Low branches must slide over a tracked mower. On each side a rail runs from a front leg over the machine to a rear leg. Design that rail. Datum: the front leg's front face (y = 0, rearward) and the ground (z = 0).

- Front leg: its flat top is at z 545, from y 0 to 50.8. Rear leg: top at z 523, from y 1124.2 to 1175. Both are tubes 28.6 mm wide, and the rail is welded on.
- The fuel cap beneath, near mid-length, reaches z 581. Leave at least 90 mm above it for a hand.
- The whole machine may be at most 800 mm high.
- A branch presses down with 1 kN at any point.
- Two 28.6 mm round cross tubes join the left and right rails.
- The rail must have no corner that hooks a branch. 600 a year.

A rail without corners is one continuous curve, so I roll it from 28.6 mm square S235 tube with a 2 mm wall. It has the legs' width, and its flat sides suit the cross tubes' welds.

The outside radius is 1030 mm. The crown comes to z 718, under the 800 mm limit, with its underside about 109 mm above the fuel cap.

The radius also settles the joints. At the legs the tube slopes by about 34° to 36°. Cut level there, its end is some 53 mm long in front and 50 mm behind, which nearly matches the legs' 50.8 mm. Both ends are milled flat after rolling, as the two legs differ in height and rolled ends vary.

Reckoned as a straight beam, simply supported at both ends, the rail sees 281 N·m from 1 kN at mid-span, or 168 MPa with the tube's rounded corners. The arch shape and the welded ends lower this.

CAD program (CadQuery, mm):

```python
"""Arch. y runs rearward and z up, from the arc's centre: 571.7 behind the front leg's front face and 311.8 below the ground.

HOOP_FRONT and HOOP_REAR are counted from a point of the machine 617 behind that face, the KNEE heights from the ground.
"""

import math
import cadquery as cq

TUBE_R = 3  # outside corner of square tube
HOOP, HOOP_WALL, LEG_DEEP = 28.575, 2, 50.8
HOOP_FRONT = -617
HOOP_REAR = 558
FRONT_KNEE = 545
REAR_KNEE = 523
ARCH_R = 1030
ARCH_HALF, ARCH_FALL = math.hypot(HOOP_REAR - HOOP_FRONT, FRONT_KNEE - REAR_KNEE) / 2, math.atan2(FRONT_KNEE - REAR_KNEE, HOOP_REAR - HOOP_FRONT)
ARCH_Y = (HOOP_FRONT + HOOP_REAR) / 2 - math.sqrt(ARCH_R**2 - ARCH_HALF**2) * math.sin(ARCH_FALL)  # centre of the arc
ARCH_Z = (FRONT_KNEE + REAR_KNEE) / 2 - math.sqrt(ARCH_R**2 - ARCH_HALF**2) * math.cos(ARCH_FALL)


def polar(r, angle):
    return r * math.cos(math.radians(angle)), r * math.sin(math.radians(angle))


ARCH_SPAN = math.degrees(math.asin(ARCH_HALF / ARCH_R)) + 0.5  # half the bend, before the ends are cut
ARCH_START = 90 - math.degrees(ARCH_FALL) - ARCH_SPAN

start = cq.Plane(origin=(0, *polar(ARCH_R - HOOP / 2, ARCH_START)), xDir=(1, 0, 0), normal=(0, *polar(1, ARCH_START + 90)))


def bent_bar(size, corner):
    section = cq.Sketch().rect(size, size).vertices().fillet(corner)
    axis_y = HOOP / 2 - ARCH_R
    return cq.Workplane(start).placeSketch(section).revolve(2 * ARCH_SPAN, (0, axis_y, 0), (1, axis_y, 0))


ends = (  # the ends stand flat on the legs
    cq.Workplane("XY")
    .pushPoints([
        (0, HOOP_FRONT - ARCH_Y, FRONT_KNEE - ARCH_Z - HOOP),
        (0, HOOP_REAR - ARCH_Y, REAR_KNEE - ARCH_Z - HOOP),
    ])
    .box(2 * HOOP, 4 * LEG_DEEP, 2 * HOOP)
)

arch = bent_bar(HOOP, TUBE_R).cut(bent_bar(HOOP - 2 * HOOP_WALL, TUBE_R - HOOP_WALL)).cut(ends)

result = arch
```
